People hold their hands under a spout that doses sanitiser, and what they miss falls into a loose plastic pan. A grid is needed that stands in the pan and hides the liquid.
- The pan's flat floor is 194 × 144 mm inside its walls, with upright corners of 15 mm radius and a 4 mm round at the foot of the walls. It is 15 mm deep.
- The grid must stay below the rim, leave most of the depth free for liquid, and lift out by hand for cleaning.
- It bears drops and a light touch of 10 N.
- It stands in alcohol-based sanitiser for days and is wiped with disinfectant.
- 100 a year.

Standing in sanitiser rules out plain steel, so this is stainless 430, 1 mm thick, laser-cut, folded and powder-coated black.

The shape is a low table: a flat top with its two short edges folded down as legs. It is 14 mm high, so it ends 1 mm below the rim and leaves 13 mm under the top for liquid. At 178 × 128 mm it keeps 8 mm from every wall. The corners of the legs then clear the pan's rounded corners and foot, and the grid stands flat.

The top has 24 slots of 42 × 5 mm in two rows, with 9 mm of metal between neighbours. At a line of slots 44 mm of metal remains across the tray. A 10 N touch in the middle bends it with 10 × 176 / 4 = 440 N mm, or 60 MPa. Nothing fastens it, so it lifts out with the pan or alone.

The part in CadQuery (millimetres):

```python
"""Drip tray."""

import cadquery as cq

WALL = 3  # thickness of the pan's floor and walls
PAN_SIZE = (200, 150, 18)


def folded(x, top, y, t):
    """A sheet bent down at both sides, with x and top as its inner faces."""
    outer = (
        cq.Workplane("XY")
        .box(2 * (x + t), 2 * y, top + t, centered=(True, True, False))
        .edges("|Y and >Z")
        .fillet(2 * t)
    )
    inner = (
        cq.Workplane("XY")
        .box(2 * x, 2 * y, top, centered=(True, True, False))
        .edges("|Y and >Z")
        .fillet(t)
    )
    return outer.cut(inner)


def make_drip_tray():
    """The grid that stands in the drip pan."""
    x, top = PAN_SIZE[0] / 2 - 12, PAN_SIZE[2] - WALL - 2
    tray = folded(x, top, PAN_SIZE[1] / 2 - 11, 1)
    slots = (
        cq.Workplane("XY", origin=(0, 0, top - 2))
        .rarray(14, 50, 12, 2)
        .slot2D(42, 5, 90)
        .extrude(4)
    )
    return tray.cut(slots)


result = make_drip_tray()
```
